- Pupils turn a small model engine by this piece, with two or three fingers.
- It sits on the crank pin. Datum: the front face of the pin's hexagon, 13 mm across flats.
- An M5 stud stands 7 mm out of that face, on the pin's axis.
- The handle doesn't spin on the pin, so it slides round in the fingers as the crank turns.
- Worst load: 100 N sideways at the outer end.
- Bare, sometimes damp hands; dry storage.
- Up to 50 mm may stand out in front of the hexagon.
- Needed: 400 a year.

Because the fingers slide on it at every turn, I want a plain, smooth cylinder that doesn't rust: brass, turned from bar and polished. It is 8 mm across and 32 mm long, enough for two or three fingers, and the free end is rounded to 3 mm radius.

The M5 thread is 8.5 mm deep for a 7 mm stud, so the handle seats on the hexagon before the stud reaches the bottom.

The thread leaves a 1.5 mm wall. With 100 N at the tip, the root sees 3,200 N·mm / 42.6 mm³ = 75 MPa, which even soft brass carries. There are no spanner flats, since they would be felt at every turn; padded pliers undo it.

The model, in OpenSCAD:

```openscad
// Handle.

$fn = 96;

HANDLE_D = 8;
HANDLE_L = 32;
HANDLE_R = 3;
THREAD_D = 5;
PITCH = 0.8;
TAP_DRILL = THREAD_D - PITCH;
TAP_DEPTH = 8.5;

eps = 0.01;

// A blind thread, drilled a pitch and a half deeper.
module tapped_hole(d, depth) {
    translate([0, 0, -eps]) {
        cylinder(d = d, h = depth + eps);
        cylinder(d = TAP_DRILL, h = depth + 1.5 * PITCH + eps);
    }
}

// A round bar with its top edge rounded by r.
module rounded_bar(d, l, r) {
    steps = $fn / 4;
    rotate_extrude()
        polygon(concat(
            [[0, 0], [d / 2, 0]],
            [for (i = [0 : steps])
                let (a = 90 * i / steps)
                [d / 2 - r + r * cos(a), l - r + r * sin(a)]],
            [[0, l]]
        ));
}

module handle() {
    difference() {
        rounded_bar(HANDLE_D, HANDLE_L, HANDLE_R);
        tapped_hole(THREAD_D, TAP_DEPTH);
    }
}

handle();
```
